- Ties the middle of a robot's large plastic side cover to the frame, so that it neither bulges nor rattles.
- Datum: midway between two uprights, on their inner faces; x outward, z = 0 at the screw line.
- Uprights: M4 threads at y = ±106.
- The cover has two feet, 3 mm thick, with 4.5 mm holes at x = 23, y = ±28 and undersides at z = −6. It is hooked on from above with a lift of 7 mm. Pins 4 mm in diameter and 12 long, self-clinching studs pressed in from below, are to catch the feet.
- A cabin wall stands 4.5 mm inside the uprights' inner faces.
- Belts run outside the frame beyond y = ±48.
- Load: about 10 N in or out at each foot.
- Two a side, one part for left and right: 8,000 a year.

The part has to cross from the cabin side of the uprights to the cover's feet, with only 4.5 mm of room inside. Sheet of 1.5 mm and a low screw head of 2.2 mm fit that, so it is a laser-cut strip with one bend, in galvanised steel.

The strip is 230 mm long and 20 high and lies on the uprights' inner faces. In its middle a flange, 76 mm long, turns outward at z = −12 and carries the two pins. It ends 10 mm short of the belts. From there the 12 mm pins reach z = 0, so they stand 6 mm above the feet's undersides, and a 7 mm lift frees the cover. The pins' holes lie only 6.5 mm from the flange's outer edge, though. Makers of self-clinching M4 studs ask for about 7.2 mm, so that the edge doesn't bulge and loosen the stud: the flange must reach 1 mm further out, which gives 7.5 mm.

With 10 N at each foot, the strip bends by 10 N × 68 mm beside the flange: about 90 MPa, which mild sheet stands. It is symmetrical about its middle, so the same piece serves both sides.

The part in CadQuery (millimetres):

```python
"""Panel stay."""

import cadquery as cq

THIN = 1.5
FRAME_X = 168
FRAME_Y = -106
SIDE_PIN_X = 191
STAY_HALF = 12
STAY_PIN_Y = 28
SIDES = (1, -1)


def make_panel_stay():
    """Spans two uprights; the side panel's feet drop over its pins.
    Here x counts from the robot's middle: the uprights' inner faces, the brief's x = 0, lie at x = 168."""
    back = FRAME_X - THIN
    end = SIDE_PIN_X + 6.5

    strip = (
        cq.Workplane("YZ", origin=(back, 0, 2))
        .rect(2 * (9 - FRAME_Y), 2 * STAY_HALF - 4)
        .extrude(THIN)
        .edges("|X")
        .fillet(2)
    )
    shelf = (
        cq.Workplane("XZ")
        .polyline([
            (back, 0),
            (back, -STAY_HALF),
            (end, -STAY_HALF),
            (end, THIN - STAY_HALF),
            (FRAME_X, THIN - STAY_HALF),
            (FRAME_X, 0),
        ])
        .close()
        .extrude(38, both=True)
        .edges("|Y and <X and <Z")
        .fillet(2 * THIN)
        .edges(cq.selectors.NearestToPointSelector((FRAME_X, 0, THIN - STAY_HALF)))
        .fillet(THIN)
    )
    frame_holes = (
        cq.Workplane("YZ", origin=(back, 0, 0))
        .pushPoints([(s * FRAME_Y, 0) for s in SIDES])
        .circle(4.5 / 2)
        .extrude(THIN)
    )
    pin_holes = (
        cq.Workplane("XY", origin=(0, 0, -STAY_HALF))
        .pushPoints([(SIDE_PIN_X, s * STAY_PIN_Y) for s in SIDES])
        .circle(4 / 2)
        .extrude(THIN)
    )
    return strip.union(shelf).cut(frame_holes).cut(pin_holes)


result = make_panel_stay()
```
